At the end of a light forearm, a one-sided fork must swivel freely about the forearm's own axis, through 90° to either side. The forearm is a 12 mm aluminium tube whose end is bored to 10.2 mm for 13 mm. Measured outward from the tube's end, the fork's two bearings (6 x 10 x 3 mm) and the spacer between them form a stack 19 mm long that begins at 4.5 mm. The fork has a finger 5 mm wide, between 6.6 and 9.6 mm from the axis, which reaches back to 1.2 mm from the tube and can serve as a stop. A hand may load the fork with 50 N across the axis, 58 mm beyond the start of the stack. Design the piece that links tube and bearings; 60 a year.

The 6 mm bearings fix the spindle, so strength has to come from the material. At its root the load gives 50 x 58 = 2,900 N mm on a modulus of 21 mm³, or 138 MPa. In 7075 aluminium that leaves more than three times to yield at low weight.

The plug is turned from both ends and anodised. A 12 mm long spigot, 0.08 mm under the tube's bore, leaves room for adhesive, and a 1 mm collar flush with the tube sets the depth. Bonding avoids cross holes in a thin tube.

The stop is milled from a 3 mm flange: a lug of 9.5 mm radius on one side only. Its flanks lie 2.5 mm off centre, half the finger's width, so the finger meets them at exactly 90° either way.

A 7.2 mm nose, 0.5 mm high, touches only the bearing's inner ring. The spindle ends 0.2 mm short of the stack, so a screw in its M3 thread clamps the rings and not the spindle.

CAD program (OpenSCAD, mm):

```openscad
// Wrist plug. Bonded into the tube; the gimbal yoke turns on its spindle, from one side of the lug on +y to the other.

$fn = 96;
eps = 0.01;

pitch_of = [[2, 0.4], [3, 0.5], [4, 0.7], [6, 1]];
lead = 0.3;
slip = 0.02;
bond = 0.08;
MF106 = [6, 10, 3, 11.2, 0.6, 7.2];
clamp_room = 0.2;  // a stack of inner rings is so much longer than a turned spindle, so that the screw clamps it
tube_d = 12;
tube_seat = 10.2;
spigot_length = 12;
wrist_span = 19;
plug_collar = 1;
nose_high = 0.5;
wrist_lug = [9.5, 3];  // radius, thick
lug_core = 8;
wrist_finger = [6.6, 9.6, 5];  // from, to, wide

r = tube_d / 2;
spigot = (tube_seat - bond) / 2;
spindle = (MF106[0] - slip) / 2;
radius = wrist_lug[0];
thick = wrist_lug[1];
nose = plug_collar + thick + nose_high;
top = nose + wrist_span - clamp_room;

// Blind threads, with the core drilled three pitches further.
// Goes down from z = 0.
module tapped(d, depth) {
    pitch = lookup(d, pitch_of);
    translate([0, 0, -depth])
        cylinder(d = d, h = depth + eps);
    translate([0, 0, -depth - 3 * pitch])
        cylinder(d = d - pitch, h = 3 * pitch + eps);
}

// Rounds the sharp inside corners.
module inner_corners(radius) {
    offset(r = -radius) offset(delta = radius) children();
}

module lug() {
    inner_corners(2.6) {
        intersection() {
            circle(radius);
            translate([-radius - eps, wrist_finger[2] / 2])
                square([2 * (radius + eps), radius]);
        }
        circle(d = lug_core);
    }
}

difference() {
    union() {
        rotate_extrude()
            polygon([
                [0, -spigot_length],
                [spigot - 0.5, -spigot_length],
                [spigot, 0.5 - spigot_length],
                [spigot, 0],
                [r, 0],
                [r, plug_collar],
                [MF106[5] / 2, plug_collar],
                [MF106[5] / 2, nose],
                [spindle, nose],
                [spindle, top - lead],
                [spindle - lead, top],
                [0, top]
            ]);
        translate([0, 0, plug_collar])
            linear_extrude(thick) lug();
    }
    translate([0, 0, top]) tapped(3, 7);
}
```
